At up to 6,600 rpm, this shaft carries a toy drone's propeller and gear, pulled upward by 0.9 N and driven by 9.4 mN m. It runs in two oiled bronze bushes of 2 mm bore and 3 mm length; from the lower one's outer face at z = 0 they cover z = 0 to 3 and 7.6 to 10.6, and the shaft goes in from below. An acetal gear, which carries the propeller on a spigot with two flats, is pressed on from above until the shaft's end meets the floor of its bore at z = 22.8: the bore is 1.94 mm from the gear's underside at z = 10.65 up to z = 12.4 and 1.77 mm beyond, and the rotor should have about 0.25 mm of end play. The line uses 400,000 a year.

The propeller pulls the shaft upward, so a head under the lower bush can take the thrust and no clip is needed. At 400,000 a year a headed wire part is cheaper than turning, and wastes almost nothing. The head is 3.4 mm across and 0.8 mm high. Its pressure on the bush is 0.9 N / 5.9 mm² = 0.15 MPa.

The running part is 1.96 mm, hardened and ground, with 0.04 mm of clearance in the bushes. The upper end steps down to 1.85 mm. That makes it 0.08 mm tight in the gear, and lets its 6 mm straight knurl pass through the bushes on the way in. The gear passes its torque straight to the propeller through the flats, so only the friction in the bushes twists the shaft. Even the full 9.4 mN m would give only 16 × 9.4 / (π × 1.85³) = 8 MPa.

The head's shoulder is at z = −0.2. With 0.05 mm under the gear, that sets the end play of 0.25 mm.

The part in build123d (millimetres):

```python
"""Rotor shaft. Its head bears the thrust under the lower bush. The straight knurl that makes the shaft turn with the gear is rolled on, but drawn plain.
The lower bush's outer face lies at z = 20.5 here, not at z = 0."""

from build123d import *

SHAFT_D, SHAFT_HEAD, SHAFT_LOW, SHAFT_TOP = 1.96, (3.4, 0.8), 20.3, 43.3
SHAFT_STEP = 32.6
SHAFT_END_D = 1.85


def turned(profile, mode=Mode.ADD):
    """Revolves a half section (r, z) about z."""
    revolve(Face(Wire.make_polygon([(r, 0, z) for r, z in profile])), Axis.Z, mode=mode)


r, end, head = SHAFT_D / 2, SHAFT_END_D / 2, SHAFT_HEAD[0] / 2
with BuildPart() as shaft:
    turned([(0, SHAFT_LOW - SHAFT_HEAD[1]), (head - 0.2, SHAFT_LOW - SHAFT_HEAD[1]), (head, SHAFT_LOW - SHAFT_HEAD[1] + 0.2), (head, SHAFT_LOW),
            (r, SHAFT_LOW), (r, SHAFT_STEP - 0.3), (end, SHAFT_STEP), (end, SHAFT_TOP - 0.5), (end - 0.15, SHAFT_TOP), (0, SHAFT_TOP)])

result = shaft.part
```
